Please design the middle housing section of a micro servo. Datum: centre of its lower edge, z up, x toward the motor.

- Top housing sits at z = 10.9, gears above it, the lowest (gear A) on the pin from z = 11.1. The housing's inside is 10.2 mm wide, round about x = -5.3 at the cable end, and ends at x = 10.4 between two screw posts 5.9 mm apart.
- Motor at x = 6.1: 10 mm can, flats 8 mm apart, front face z = 9.8, nose 4.0 × 0.8 mm.
- Fixed 1.0 mm gear pin at x = 0.55, from z = 9.3 up.
- Turning 1.3 mm shaft at x = -5.3, side load 22 N.
- Angle sensor round that shaft, 9.0 mm wide, from x = -9.7 to 0.6, corners at -x cut by 1.4 mm, top at z = 8.7, with two upright lugs 3.0 × 0.85 mm at y = ±4.425.
- Board 11.5 × 9.8 × 0.8 mm, its two corners at -x cut by 2.0 mm, centre x = -4.45, underside z = 0.1.
- Flat lead, three 1.2 mm cores, leaving at -x in the cover's notch (floor z = -4.8, 4.3 mm wide at z = 0).
- Two 1.2 mm screws, on either diagonal of (±9.8, ±4.5).

The outside passes a 23.3 × 12.6 mm opening. Robots load it from above and below. 1,000,000 a year.

Three axes, a sensor and a board all take their position from this part, so I make it one polycarbonate moulding with the deck built in. It is 22.8 × 12.2 mm outside, with 1.1 mm walls and deck, open below so that motor, sensor and board push straight in.

Bought parts vary and so do moulds. Six ribs therefore bite 0.05 mm into the motor can, and small beads grip its nose and the sensor's lugs.

The shaft runs in a 1.35 mm bore. A boss under the deck makes that bearing 2.0 mm long, lead-in included, where the bare deck would give 1.1 mm. The pin has a blind seat, so it can't drop through.

A partition beside the motor is stepped to seat one edge of the board, which has 0.1 mm of play on each side. A tongue reaches down into the cover's notch and leaves 0.96 mm for the 1.2 mm cores. That squeeze is the strain relief.

The part in FreeCAD (millimetres):

```python
"""Middle case. Its lower edge, the brief's z = 0, is at z = 6.5 here; x and y are the brief's."""

import FreeCAD as App
import Part
from FreeCAD import Vector
from math import cos, radians, sin, tan

LENGTH, WIDTH = 22.8, 12.2
WALL, THICK_WALL = 1.0, 1.1  # this part takes the thicker, the side walls above and below it the thinner
DRAFT = 0.5
CORNER_R = 0.8
SEAM_Z = 6.5  # bottom cover to middle case
DECK_Z = 17.4  # middle case to top case
INSIDE_R, SEAT_LEAD, SLIP = 0.3, 0.3, 0.05  # inside corners, lead-in of a seat, play of a lip
LEAD_ANGLE = 30  # of the lead-ins of bores and shaft ends
FLARE = SEAT_LEAD * tan(radians(LEAD_ANGLE))
CLEAR = 0.15  # between a moulded face and what must not bear on it
BEAD_R, CRUSH = 0.25, 0.05  # crush beads, which grip over the mould's tolerance, and their bite
GATE_D, GATE_STUB, GATE_Y, GATE_Z = 1.3, 0.2, 4.6, 8.5
END_X, SIDE_Y = LENGTH / 2, WIDTH / 2
ROOM_X, ROOM_Y = END_X - WALL, SIDE_Y - WALL
UNDER_DECK_Z = DECK_Z - THICK_WALL
SCREW_X, SCREW_Y = 9.8, 4.5
SCREW_HOLE = 1.4
POST_R = 1.55
LIP_H = 0.6
LIP_LEAD = 8
SCREW_HOLES = [(sx * SCREW_X, sy * SCREW_Y) for sx in (-1, 1) for sy in (-1, 1)]
MODULE = 0.3
MESH_1 = (MODULE, 7, 30, 0.6)  # 7:30 and three times 8:31 give 249:1
MESH_4 = (MODULE, 8, 31, 0.5)
OUTPUT_X = -END_X + SIDE_Y
PIN_X = OUTPUT_X + MESH_4[0] * (MESH_4[1] + MESH_4[2]) / 2
MOTOR_X = PIN_X + MESH_1[0] * (MESH_1[1] + MESH_1[2]) / 2
END_PLAY = 0.1
A_Z = 17.6
THRUST_PAD_D = 2.2
PIN_D = 1.0
PIN_Z = 15.8
DECK_BORE = 1.35  # the lower bearing of the output
POT_Z1 = 15.2
POT_LUG_W, POT_LUG_Y0, POT_LUG_Y1 = 3.0, 4.0, 4.85
MOTOR_D = 10.0
MOTOR_FLATS = 8.0
NOSE_D = 4.0
CRUSH_RIB_R, CRUSH_RIB_Y, CRUSH_RIB_LEAD = 0.4, 2.0, 1.5  # six ribs that grip the can
PARTITION_X = MOTOR_X - MOTOR_FLATS / 2 - CLEAR - THICK_WALL / 2
BOARD_T = 0.8
BOARD_Z = SEAM_Z + END_PLAY
RIB_T = 1.1
RIB_Y = 2.8
RIB_OUT = 0.65
CORE_D = 1.2
LEAD_Z = 2.2
NOTCH_W, NOTCH_H = 3 * CORE_D + 0.2, 0.8 * CORE_D  # notch and tongue squeeze the lead by a fifth, as its strain relief
NOTCH_SLOPE = 3  # the notch widens toward the rim, to catch the lead


def lean(height, angle=DRAFT):
    """How far a drafted wall leans over that height."""
    return height * tan(radians(angle))


def frustum(centre, length, width, end_length, end_width, height):
    """A block from one level rectangle to another, up or down from its centre."""
    block = Part.makeWedge(
        -length / 2, 0, -width / 2, -end_width / 2, -end_length / 2,
        length / 2, abs(height), width / 2, end_width / 2, end_length / 2,
    )
    block.rotate(Vector(0, 0, 0), Vector(1, 0, 0), 90 if height > 0 else -90)
    block.translate(Vector(*centre))
    return block


def drafted(centre, length, width, height, angle=DRAFT):
    """A level rectangle extruded up or down, narrowing by the mould's draft."""
    narrowing = 2 * lean(abs(height), angle)
    return frustum(centre, length, width, length - narrowing, width - narrowing, height)


def rounded_rectangle(length, width, radius, z):
    """A level wire with rounded corners."""
    x, y = length / 2 - radius, width / 2 - radius
    corners = [(x, y, 0), (-x, y, 90), (-x, -y, 180), (x, -y, 270)]
    arcs = [Part.makeCircle(radius, Vector(cx, cy, z), Vector(0, 0, 1), a, a + 90) for cx, cy, a in corners]
    edges = []
    for i, arc in enumerate(arcs):
        following = arcs[(i + 1) % 4]
        edges += [arc, Part.makeLine(arc.Vertexes[-1].Point, following.Vertexes[0].Point)]
    return Part.Wire(edges)


def case_room(mouth_z, floor_z, wall):
    """The drafted inside of a case part, rounded at its floor."""
    room = drafted((0, 0, mouth_z), LENGTH - 2 * wall, WIDTH - 2 * wall, floor_z - mouth_z)
    return room.makeFillet(INSIDE_R, [e for e in room.Edges if abs(e.CenterOfMass.z - floor_z) < 0.01])


def notch_width(z):
    return NOTCH_W + 2 * (z - LEAD_Z + NOTCH_H / 2) * tan(radians(NOTCH_SLOPE))


depth = UNDER_DECK_Z - SEAM_Z
mouth_x, mouth_y = END_X - THICK_WALL, SIDE_Y - THICK_WALL
inset = lean(DECK_Z - SEAM_Z)
case = Part.makeLoft([
    rounded_rectangle(LENGTH, WIDTH, CORNER_R, SEAM_Z),
    rounded_rectangle(LENGTH - 2 * inset, WIDTH - 2 * inset, CORNER_R - inset, DECK_Z),
], True, True)
case = case.cut(case_room(SEAM_Z, UNDER_DECK_Z, THICK_WALL))
motor_r = MOTOR_D / 2 + SLIP
motor_room = Part.makeCone(motor_r + lean(depth), motor_r, depth, Vector(MOTOR_X, 0, SEAM_Z))
case = case.cut(motor_room.common(drafted((MOTOR_X, 0, SEAM_Z), MOTOR_FLATS, WIDTH, depth)))

# partition behind the motor and ribs of the cable end, stepped for the board
step = Part.makeBox(LENGTH, WIDTH, depth, Vector(PARTITION_X - LENGTH, -WIDTH / 2, BOARD_Z + BOARD_T - depth))
ribs = [drafted((PARTITION_X, 0, UNDER_DECK_Z), THICK_WALL + 2 * lean(depth), WIDTH - WALL, -depth)]
for y in (-RIB_Y, RIB_Y):
    ribs.append(drafted((-ROOM_X, y, UNDER_DECK_Z), 2 * RIB_OUT, RIB_T + 2 * lean(depth), -depth))
case = case.multiFuse([rib.cut(step) for rib in ribs])

# lead-in of the board's pocket, except behind the tongue
mouth = drafted(
    ((PARTITION_X - mouth_x) / 2, 0, SEAM_Z),
    mouth_x + PARTITION_X + 2 * FLARE, 2 * (mouth_y + FLARE), 2 * SEAT_LEAD, LEAD_ANGLE,
)
behind_tongue = Part.makeBox(
    WALL, notch_width(SEAM_Z), WALL, Vector(-mouth_x - WALL / 2, -notch_width(SEAM_Z) / 2, SEAM_Z)
)
case = case.cut(mouth.cut(behind_tongue))

# crush ribs that hold the motor's can square and keep it from turning, each with a long lead-in
stand_off = CRUSH_RIB_R - CRUSH
places = [(sx * (MOTOR_FLATS / 2 + stand_off), sy * CRUSH_RIB_Y) for sx in (-1, 1) for sy in (-1, 1)]
places += [(0, sy * (MOTOR_D / 2 + stand_off)) for sy in (-1, 1)]
crush_ribs = []
for x, y in places:
    foot = Vector(MOTOR_X + x, y, SEAM_Z + SEAT_LEAD)
    lead_in = Part.makeCone(CRUSH, CRUSH_RIB_R, CRUSH_RIB_LEAD, foot)
    rib = Part.makeCylinder(CRUSH_RIB_R, depth - CRUSH_RIB_LEAD, foot + Vector(0, 0, CRUSH_RIB_LEAD))
    crush_ribs.append(rib.fuse(lead_in))
case = case.multiFuse(crush_ribs)

# under the deck: seat of the gear pin, bearing of the sensor shaft, pad for the potentiometer
pad_h = UNDER_DECK_Z - POT_Z1
pin_seat = Part.makeCylinder(PARTITION_X + THICK_WALL / 2 - PIN_X, pad_h, Vector(PIN_X, 0, POT_Z1))
pot_pad = Part.makeBox(2, RIB_T + 0.1, pad_h, Vector(-ROOM_X + 0.5 - 1, -(RIB_T + 0.1) / 2, POT_Z1))
bearing = Part.makeCylinder(
    DECK_BORE / 2 + WALL, pad_h - 2 * END_PLAY, Vector(OUTPUT_X, 0, POT_Z1 + 2 * END_PLAY)
)
case = case.multiFuse([pin_seat, pot_pad, bearing])

# on the deck: thrust pad of gear A and the lips that locate the top case
thrust_pad = Part.makeCylinder(THRUST_PAD_D / 2, A_Z - SLIP - DECK_Z, Vector(PIN_X, 0, DECK_Z))
lip_lean = lean(LIP_H, LIP_LEAD)
lip_r = ROOM_Y - SLIP
lip_centre = Vector(OUTPUT_X, 0, DECK_Z)
round_lip = Part.makeCone(lip_r, lip_r - lip_lean, LIP_H, lip_centre)
round_lip = round_lip.cut(Part.makeCone(lip_r - RIB_T, lip_r - RIB_T + lip_lean, LIP_H, lip_centre))
round_lip = round_lip.common(drafted((-END_X, 0, DECK_Z), 2 * WIDTH / 3, WIDTH / 2, LIP_H, LIP_LEAD))
straight_lip = drafted(
    (ROOM_X - SLIP - RIB_T / 2, 0, DECK_Z), RIB_T, 2 * (SCREW_Y - POST_R - SLIP), LIP_H, LIP_LEAD
)
case = case.multiFuse([thrust_pad, round_lip, straight_lip])

# tongue that closes the cover's notch over the lead
tongue_z = LEAD_Z + NOTCH_H / 2
tongue = frustum(
    (-END_X + THICK_WALL / 2, 0, SEAM_Z),
    THICK_WALL, notch_width(SEAM_Z) - 2 * SLIP,
    THICK_WALL - 2 * lean(SEAM_Z - tongue_z), notch_width(tongue_z) - 2 * SLIP,
    tongue_z - SEAM_Z,
)
case = case.fuse(tongue)

# stub of the gate
stub_x = END_X - GATE_STUB
p1 = Vector(stub_x, GATE_Y - GATE_D / 2, GATE_Z)
p2 = Vector(stub_x, GATE_Y - GATE_D / 2, SEAM_Z)
p3 = Vector(stub_x, GATE_Y + GATE_D / 2, SEAM_Z)
p4 = Vector(stub_x, GATE_Y + GATE_D / 2, GATE_Z)
crown = Part.Arc(p4, Vector(stub_x, GATE_Y, GATE_Z + GATE_D / 2), p1).toShape()
outline = Part.Wire([Part.makeLine(p1, p2), Part.makeLine(p2, p3), Part.makeLine(p3, p4), crown])
case = case.fuse(Part.Face(outline).extrude(Vector(2 * GATE_STUB, 0, 0)))

# holes of the deck
holes = [
    Part.makeCylinder(PIN_D / 2, A_Z - PIN_Z, Vector(PIN_X, 0, PIN_Z)),
    Part.makeCone(PIN_D / 2, (PIN_D + SEAT_LEAD) / 2, SEAT_LEAD, Vector(PIN_X, 0, A_Z - SLIP - SEAT_LEAD)),
    Part.makeCylinder(DECK_BORE / 2, DECK_Z - POT_Z1, Vector(OUTPUT_X, 0, POT_Z1)),
    Part.makeCone(DECK_BORE / 2, (DECK_BORE + SEAT_LEAD) / 2, SEAT_LEAD, Vector(OUTPUT_X, 0, DECK_Z - SEAT_LEAD)),
]
for hole in holes:
    case = case.cut(hole)

# windows for the potentiometer's lugs and seat of the motor's nose, with their crush beads
window_h = THICK_WALL + INSIDE_R
window_z = DECK_Z - window_h
window_l, window_w = POT_LUG_W + 2 * SLIP, POT_LUG_Y1 - POT_LUG_Y0 + 2 * SLIP
for side in (-1, 1):
    y = side * (POT_LUG_Y0 + POT_LUG_Y1) / 2
    window = Part.makeBox(
        window_l, window_w, window_h, Vector(OUTPUT_X - window_l / 2, y - window_w / 2, window_z)
    )
    for end in (-1, 1):
        x = OUTPUT_X + end * (POT_LUG_W / 2 + BEAD_R - CRUSH)
        window = window.cut(Part.makeCylinder(BEAD_R, window_h, Vector(x, y, window_z)))
    case = case.cut(window)
nose = Part.makeCylinder(NOSE_D / 2 + SLIP, window_h, Vector(MOTOR_X, 0, window_z))
bead_ring_r = NOSE_D / 2 + BEAD_R - CRUSH
for i in range(6):
    angle = radians(60 * i)
    bead_at = Vector(MOTOR_X + bead_ring_r * cos(angle), bead_ring_r * sin(angle), window_z)
    nose = nose.cut(Part.makeCylinder(BEAD_R, window_h, bead_at))
case = case.cut(nose)

# the drafted holes that the screws pass; they run on as grooves in the room's corners
for x, y in SCREW_HOLES:
    case = case.cut(Part.makeCone(SCREW_HOLE / 2 + inset, SCREW_HOLE / 2, DECK_Z - SEAM_Z, Vector(x, y, SEAM_Z)))

result = case.removeSplitter()
Part.show(result)
```
